The spine guides a robot's lifting torso; we need 150 a year. Datum is the lift screw's axis and the spine's lower end. It stands between a foot and a crown plate, 1,345 mm apart, each located by two 5 mm dowels at x = ±64, 4.5 mm behind the axis.

Two profile rails, 20 mm wide and 1,280 mm long, start 60 mm up at x = ±72. Their seats lie in the plane of the screw's axis and must be straight and parallel; M5 screws at 60 mm pitch hold them. A round housing, 84 mm across, surrounds the screw up to 85 mm. Switches mount on a face 45 mm behind the axis: two limit sensors at x = 23, 260 and 1,170 mm up, and a height switch at x = -23, 335 mm up. A drag chain's bracket is held on the side at x = 100 by two M4 screws, 45 mm behind the axis, 765 and 783 mm up. The nut must be greased from behind, at a height of 1,045 mm.

Room ends at x = ±101 and 113 mm behind the axis. The torso bends the spine forward with about 220 N m at heights up to 1,165 mm. The hands should sink no more than 2 mm per metre of reach from this.

Stiffness decides here, not strength. I choose an extruded 6063-T6 profile: two closed boxes, one behind each rail, joined by a 6 mm web. The boxes are 55 mm wide and 75 mm deep behind the finished seats, with I of about 2.7 million mm⁴ together. The torso's lean is then 220,000 x 1,165 / (70,000 x 2.7 million) = 0.0014, or 1.4 mm per metre.

The boxes stand 90 mm apart and the web lies 45 mm behind the axis, so the 84 mm housing has 3 mm at the sides and behind. The web also carries the switches and has a 25 mm hole for the grease gun.

An extrusion is not straight enough for rails. Both seats, their 2 mm shoulders and both ends are milled in one setting. The wall under the rails is 9 mm, for the M5 threads. The voids' corners are filled, which gives metal for M8 end screws: eight at the foot and four at the crown.

The part in CadQuery (millimetres):

```python
"""Column spine. Both rail seats, their shoulders and both ends are milled in one setting.
It stands with its lower end on z = 0. The lift screw's axis lies at x = 0, y = 155, and y grows backward.
The heights among the sizes count from the ground, 355 below the spine's lower end."""

import math
import cadquery as cq

LIFT_DOWN, LIFT_UP = 370, 530  # the lift's travel down and up from where the nut stands at NUT_Z
TRAVEL_DROP = 200
VANE = (20, 4, 200)
FOOT_T = 15
SPINE_TOP = 1700
SPINE_IN, SPINE_OUT, SPINE_FRONT, SPINE_BACK, SPINE_WEB, SPINE_WALL, SPINE_FACE = 45, 100, 155, 230, 200, 5, 9
WEB_T = 6
RAIL_X = 72
RAIL_W = 20
RAIL_LOW = 415
RAIL_L = 1280
RAIL_PITCH = 60
RAIL_SHOULDER, SPINE_PIN = 2, (5, 16)  # the depth of the rails' milled seats, and the dowels in the spine's ends
GREASE_Z, GREASE_HOLE, LIMIT_LEAD = 1400, 25, 15  # the hole in the spine for a grease gun; how far ahead of its buffer a limit sensor trips
NUT_Z = 970
NUT_BLOCK = (64, 56, 40)
CHAIN_FRONT = 132
CHAIN_R = 44
CHAIN_END = 1150
DECK_Z = 328
DECK_T = 12
M8_PITCH = 1.25  # ISO 261, coarse


def both(points):
    """Points and their mirror images in x."""
    return [(side * x, *rest) for x, *rest in points for side in (-1, 1)]


DECK_TOP = DECK_Z + DECK_T
FOOT_TOP = DECK_TOP + FOOT_T
SPINE_L = SPINE_TOP - FOOT_TOP
SPINE_PORTS = both([(x, y) for x in (SPINE_IN + 8, SPINE_OUT - 8) for y in (SPINE_FRONT + 9, SPINE_BACK - 8)])
CROWN_PORTS = [p for p in SPINE_PORTS if abs(p[0]) > RAIL_X]
RAIL_HOLES = [10 + RAIL_PITCH * k for k in range(RAIL_L // RAIL_PITCH + 1)]
SPINE_PINS = both([(RAIL_X - 8, SPINE_FRONT + SPINE_FACE / 2)])
LIMIT_X, LIMIT_Z = 23, (NUT_Z - LIFT_DOWN + LIMIT_LEAD, NUT_Z + NUT_BLOCK[2] + LIFT_UP - LIMIT_LEAD)
LEAD_WAY = 10
VANE_Z = NUT_Z + (NUT_BLOCK[2] - VANE[2]) / 2
HEIGHT_Z = VANE_Z - TRAVEL_DROP  # a vane on the nut's housing passes 3 from the switch's face, and covers it once the nut is TRAVEL_DROP or more below NUT_Z
HEIGHT_SCREWS, HEIGHT_LEAD = both([(8, 12)]), 36
WEB_WAYS = [*((LIMIT_X, z + 20) for z in LIMIT_Z), (-LIMIT_X, HEIGHT_Z + HEIGHT_LEAD)]
CHAIN_BACK = CHAIN_FRONT + 2 * CHAIN_R
CHAIN_SCREWS = (CHAIN_END - 30, CHAIN_END - 12)


def spine_section():
    """The spine's outline and its two voids; the voids' corners are filled for the end screws."""
    front, seat = SPINE_FRONT - RAIL_SHOULDER, RAIL_X - RAIL_W / 2
    half = [(SPINE_IN, SPINE_WEB), (SPINE_IN, front), (seat, front), (seat, SPINE_FRONT), (SPINE_OUT, SPINE_FRONT),
            (SPINE_OUT, SPINE_BACK), (SPINE_IN, SPINE_BACK), (SPINE_IN, SPINE_WEB + WEB_T)]
    x0, x1, y0, y1, fill = SPINE_IN + SPINE_WALL, SPINE_OUT - SPINE_WALL, SPINE_FRONT + SPINE_FACE, SPINE_BACK - SPINE_WALL, 15
    void = [(x0 + fill - 3, y0), (x1 - fill + 3, y0), (x1, y0 + fill - 3), (x1, y1 - fill), (x1 - fill, y1), (x0 + fill, y1), (x0, y1 - fill), (x0, y0 + fill - 3)]
    return [*half, *((-x, y) for x, y in half[::-1])], [void, [(-x, y) for x, y in void[::-1]]]


def blind_hole(d, depth, drill_d, drill_depth):
    """The tool for a blind hole up from z = 0; it ends in the drill's point."""
    point = drill_d / 2 / math.tan(math.radians(59))
    return (
        cq.Workplane("XZ")
        .polyline([(0, 0), (d / 2, 0), (d / 2, depth), (drill_d / 2, depth), (drill_d / 2, drill_depth), (0, drill_depth + point)])
        .close()
        .revolve(360, (0, 0), (0, 1))
    )


def m8(depth):
    return blind_hole(8, depth, 8 - M8_PITCH, depth + 2.5 * M8_PITCH)


outline, voids = spine_section()
spine = (
    cq.Workplane("XY")
    .polyline(outline).close()
    .polyline(voids[0]).close()
    .polyline(voids[1]).close()
    .extrude(SPINE_L)
)

# rails
spine = (
    spine.copyWorkplane(cq.Workplane("XZ", origin=(0, SPINE_FRONT, 0)))
    .pushPoints([(x, RAIL_LOW + z - FOOT_TOP) for x in (-RAIL_X, RAIL_X) for z in RAIL_HOLES])
    .hole(5, SPINE_FACE)
)

# switches, height, leads and grease, all through the web
switches = [(x, z - FOOT_TOP) for z in LIMIT_Z for x in (LIMIT_X - 7, LIMIT_X + 7)]
height = [(x - LIMIT_X, HEIGHT_Z + z - FOOT_TOP) for x, z in HEIGHT_SCREWS]
leads = [(x, z - FOOT_TOP) for x, z in WEB_WAYS]
grease = [(0, GREASE_Z - FOOT_TOP)]
web = cq.Workplane("XZ", origin=(0, SPINE_WEB, 0))
for points, d in ((switches + height, 3), (leads, LEAD_WAY), (grease, GREASE_HOLE)):
    spine = spine.copyWorkplane(web).pushPoints(points).hole(d, WEB_T)

# chain
spine = (
    spine.copyWorkplane(cq.Workplane("YZ", origin=(SPINE_OUT, 0, 0)))
    .pushPoints([(CHAIN_BACK - 20, z - FOOT_TOP) for z in CHAIN_SCREWS])
    .hole(4, SPINE_WALL)
)

# pins and ends
pin_d, pin_depth = SPINE_PIN[0] - 0.02, SPINE_PIN[1] / 2 + 0.5
pin = blind_hole(pin_d, pin_depth, pin_d - 0.2, pin_depth + 0.5)
for tool, points in ((pin, SPINE_PINS), (m8(22), SPINE_PORTS)):
    for x, y in points:
        spine = spine.cut(tool.translate((x, y, 0)))
for tool, points in ((pin, SPINE_PINS), (m8(16), CROWN_PORTS)):
    for x, y in points:
        spine = spine.cut(tool.mirror("XY").translate((x, y, SPINE_L)))

result = spine
```
